Four folded solar paddles are tied round a cylindrical motor case by one cord. Between the paddles the cord must be kept in its place on the case.
- Case: 457 mm across, with a 5.5 mm hole where each of these parts stands. An M5 screw comes from inside and reaches 6.2 mm beyond the case's surface.
- Surrounding foil leaves a round window of 29 mm.
- Cord: 2 mm thick, drawn to 300 N, running round the case. It presses the part inward with less than 100 N.
- The cord must not rub on the case or climb off outward, and must run free once it is cut.
- Two per stage, so four a year.

The cord needs a smooth groove that keeps it off the case and stops it climbing outward. A small bobbin does both, whichever side the cord passes, and it needs no clocking when it is screwed on.

It is turned from 6061-T6 bar, 26 mm across, which leaves 1.5 mm to the foil all round. A 3 mm lip at the base holds the cord clear of the case and takes the inward push. The groove is 4.5 mm wide and 4 mm deep, over twice the cord's thickness in width, so a cut end runs out easily. The head above it is chamfered by 3 mm.

The groove's two outer edges are rounded by 1 mm, because the cord, drawn to 300 N, bends inward over the lip's edge. On a sharp edge it could chafe through and free the paddles early. The rounding leaves 3 mm of each flank flat, still more than the cord's 2 mm.

The M5 thread is blind and 8 mm deep, more than the 6.2 mm the screw enters. Its core hole ends 3.6 mm below the top. The neck is 18 mm thick, so 6.5 mm of wall surrounds the thread.

The model, in CadQuery:

```python
"""Cord stud."""

import cadquery as cq

PITCH = {2: 0.4, 3: 0.5, 4: 0.7, 5: 0.8, 6: 1, 8: 1.25}
STUD_D = 26
STUD_H = 14


def tapped(part, d, depth):
    """A blind thread, with three pitches of core hole below it."""
    return (
        part.faces("<Z").workplane(origin=(0, 0, 0)).hole(d, depth)
        .faces("<Z").workplane(origin=(0, 0, 0)).hole(d - PITCH[d], depth + 3 * PITCH[d])
    )


r = STUD_D / 2
stud = (
    cq.Workplane("XZ")
    .lineTo(r, 0)
    .lineTo(r, 3 - 1)
    .tangentArcPoint((-1, 1))  # the groove's edges are rounded, so that they don't chafe the cord
    .lineTo(r - 4, 3)
    .lineTo(r - 4, 7.5)
    .lineTo(r - 1, 7.5)
    .tangentArcPoint((1, 1))
    .lineTo(r, STUD_H - 3)
    .lineTo(r - 3, STUD_H)
    .lineTo(0, STUD_H)
    .close()
    .revolve(360, (0, 0, 0), (0, 1, 0))
)

result = tapped(stud, 5, 8)
```
